An aircraft's control surface, 260 mm long, is glued from two halves on its hinge plane; this is the lower one, and it carries the hinge. Measure from the root end along the hinge axis. A 3.97 mm shaft enters the root by 16 mm, with a flat on top over its last 14 mm, 1.5 mm from the axis. It must come out again with a hand key from below. At the other end an M2 shoulder screw clamps its 3 mm shoulder against the end face. The wing's cove has a radius of 15.7 mm at the root and 11.7 mm from 90 mm on. The underside follows the wing, about 11.5 mm deep at the root and 8 mm from 110 mm on, and ends 37 mm behind the axis. The air asks 0.045 N m; the servo holds 0.09 N m, and stalls at 0.27, or 0.32 at full throw. Mass here must be paid for in the nose. Build 60 a year.

Torque comes in at one end through a small shaft, so the socket matters most. It is D-shaped in an 8 mm boss that stands whole on this half; split between the halves, it would have a glue line through its bore. The bore is 4.3 mm, so the shaft slides in, and an M2 screw from below presses its flat against the socket's. The screw runs in a brass insert and its head stays inside the skin.

The flats meet over 12.5 mm. At 0.09 N m their edge bears about 13 MPa, but at stall 38 to 45 MPa, which is about all that PA12 stands, so a jammed surface needs a test.

I sinter the half with a 0.7 mm skin, a 0.8 mm nose and three ribs. The nose leaves 0.7 mm to the cove. A 7 mm boss at the tip takes the pin's insert, and two pegs place the upper half.

CAD program (CadQuery, mm):

```python
"""Left lower elevon, drawn where it sits in the aircraft: x from the middle toward the left tip, y aft from the nose, z up.

The root end lies at x = 200, and the hinge axis at y = 215, z = 0.
"""

import math
import cadquery as cq

CHORD = 252
BELLY_HALF = 188
UNDER_ROWS = [(180, 12.5), (BELLY_HALF, 12), (250, 9.5), (310, 8), (400, 8), (505, 8)]  # x, depth
TUBE_END = 289
RIB_T = 1.2  # the web under the tip boss
WALL = 0.7  # the thinnest that sintered nylon bears, since each gram aft costs trim weight
STOUT_WALL = 0.8  # nose and end faces
LEDGE = 2.5  # glue land along the trailing edge
PEG_D, PEG_BOSS_D = 2.4, 5.2  # they only place the halves while the glue sets
PEG_H = 3
HINGE_Y = 215
ELEVON_ROOT, ELEVON_TIP = 200, 460
ELEVON_NOSE = [(ELEVON_ROOT, 15), (290, 11), (ELEVON_TIP, 11)]  # x, radius about the hinge
ELEVON_RIBS = (290, 370)
ELEVON_PEG_Y = 232
SHAFT_D = 4
SHAFT_PLAY = 0.03
SHAFT_END = 216
SHAFT_FLAT = 1.5  # from the axis
DRIVE_FLAT = 14  # length of the flat in the elevon
SOCKET_D, SOCKET_PLAY = 8, 0.3
CLAMP_X, CLAMP_LENGTH = 210, 6  # this screw presses the shaft's flat onto the socket's
INSERT_DEPTH = 6
BOSS_D = {2: 6, 3: 8}  # round an insert of that thread
CLAMP_HEAD = -(SHAFT_D - SHAFT_PLAY) / 2 - CLAMP_LENGTH
CLAMP_SEAT = CLAMP_HEAD + 1
TALL = 60  # reaches past the thickest section


def thinned(rows, wall):
    """The rows of a profile, less a wall that is measured square to it."""
    near = [(rows[max(k - 1, 0)], rows[min(k + 1, len(rows) - 1)]) for k in range(len(rows))]
    return [(x, z - wall * math.hypot(1, (b[1] - a[1]) / (b[0] - a[0]))) for (x, z), (a, b) in zip(rows, near)]


def box(x0, x1, y0, y1, z0, z1):
    return cq.Workplane().box(x1 - x0, y1 - y0, z1 - z0, centered=False).translate((x0, y0, z0))


def wing_underside(inset=0):
    rows = [(x, -depth) for x, depth in thinned(UNDER_ROWS, inset)]
    body = (
        cq.Workplane("XZ")
        .moveTo(*rows[0])
        .spline(rows[1:], includeCurrent=True)
        .lineTo(rows[-1][0], inset)
        .lineTo(rows[0][0], inset)
        .close()
        .extrude(-(CHORD - inset))
    )
    if inset:  # glue land along the trailing edge
        body = body.cut(box(ELEVON_ROOT, ELEVON_TIP, CHORD - LEDGE, CHORD, -inset, TALL))
    return body


def elevon_space(grow):
    """What the left elevon takes from the wing: its round nose and all behind the hinge."""
    ends = [ELEVON_ROOT - grow, ELEVON_NOSE[1][0], ELEVON_TIP + grow]
    nose = [(x, r + grow) for x, (_, r) in zip(ends, ELEVON_NOSE)]
    return (
        cq.Workplane("XZ", origin=(0, HINGE_Y, 0))
        .polyline([(ends[0], 0), (ends[-1], 0), *nose[::-1]])
        .close()
        .revolve(180, (0, 0, 0), (1, 0, 0))
        .union(box(ends[0], ends[-1], HINGE_Y, TUBE_END, -TALL, TALL))
    )


def elevon_frame():
    """Ribs and peg bosses of the left elevon."""
    return (
        cq.Workplane()
        .pushPoints([(x, HINGE_Y) for x in (SHAFT_END + 1, *ELEVON_RIBS)])
        .rect(WALL, 2 * TALL)
        .extrude(TALL, both=True)
        .pushPoints([(x, ELEVON_PEG_Y) for x in ELEVON_RIBS])
        .circle(PEG_BOSS_D / 2)
        .extrude(TALL, both=True)
    )


def elevon_bosses():
    """For the torque shaft and the tip pin. They are whole in the lower half, so no glue line runs through a bore."""
    root = (
        cq.Workplane("YZ", origin=(ELEVON_ROOT, HINGE_Y, 0))
        .circle(SOCKET_D / 2)
        .extrude(SHAFT_END + 1.5 - ELEVON_ROOT)
    )
    tip = (
        cq.Workplane("YZ", origin=(ELEVON_TIP, HINGE_Y, 0))
        .circle((BOSS_D[2] + 1) / 2)
        .extrude(-(INSERT_DEPTH + 1.5))
    )
    return root, tip


def shaft_socket():
    """D-shaped, with a lead-in at its mouth and a ramp up to its flat."""
    r, ramp = (SHAFT_D + SOCKET_PLAY) / 2, SHAFT_END - DRIVE_FLAT
    hinge = (0, HINGE_Y, 0)
    flat = (
        cq.Workplane("XZ", origin=hinge)
        .polyline([(ramp, r + 0.1), (ramp + 1.5, SHAFT_FLAT), (SHAFT_END + 1, SHAFT_FLAT), (SHAFT_END + 1, r + 0.1)])
        .close()
        .extrude(r, both=True)
    )
    return (
        cq.Workplane("XZ", origin=hinge)
        .polyline([(ELEVON_ROOT, 0), (ELEVON_ROOT, r + 0.8), (ELEVON_ROOT + 0.8, r), (SHAFT_END, r), (SHAFT_END, 0)])
        .close()
        .revolve(360, (0, 0, 0), (1, 0, 0))
        .cut(flat)
    )


def pilot(d, depth):
    """A bore down from z = 0 with a lead-in, to subtract."""
    return (
        cq.Workplane("XZ")
        .polyline([(0, 0), (d / 2 + 0.3, 0), (d / 2, -0.3), (d / 2, -depth), (0, -depth)])
        .close()
        .revolve(360, (0, 0, 0), (0, 1, 0))
    )


def elevon_half(body, *posts):
    room = body(WALL).intersect(elevon_space(-STOUT_WALL)).cut(elevon_frame())
    for post in posts:
        room = room.cut(post)
    return body().intersect(elevon_space(0)).cut(room)


def make_left_lower_elevon():
    # under the bosses
    clamp_post = cq.Workplane(origin=(CLAMP_X, HINGE_Y, 0)).circle(BOSS_D[2] / 2 + 0.3).extrude(TALL, both=True)
    tip_web = box(ELEVON_TIP - INSERT_DEPTH, ELEVON_TIP, HINGE_Y - RIB_T / 2, HINGE_Y + RIB_T / 2, -TALL, TALL)

    half = elevon_half(wing_underside, clamp_post, tip_web)
    for boss in elevon_bosses():
        half = half.union(boss)
    pegs = (
        cq.Workplane()
        .pushPoints([(x, ELEVON_PEG_Y) for x in ELEVON_RIBS])
        .circle(PEG_D / 2)
        .extrude(PEG_H)
        .faces(">Z")
        .edges()
        .chamfer(0.5)
    )
    clamp_recess = cq.Workplane(origin=(CLAMP_X, HINGE_Y, CLAMP_SEAT)).circle(2.3).extrude(-TALL)
    clamp_bore = (
        pilot(3, -CLAMP_SEAT - 1)
        .rotate((0, 0, 0), (1, 0, 0), 180)
        .translate((CLAMP_X, HINGE_Y, CLAMP_SEAT))
    )
    tip_bore = pilot(3, INSERT_DEPTH).rotate((0, 0, 0), (0, 1, 0), 90).translate((ELEVON_TIP, HINGE_Y, 0))
    return half.union(pegs).cut(shaft_socket()).cut(clamp_recess).cut(clamp_bore).cut(tip_bore)


result = make_left_lower_elevon()
```
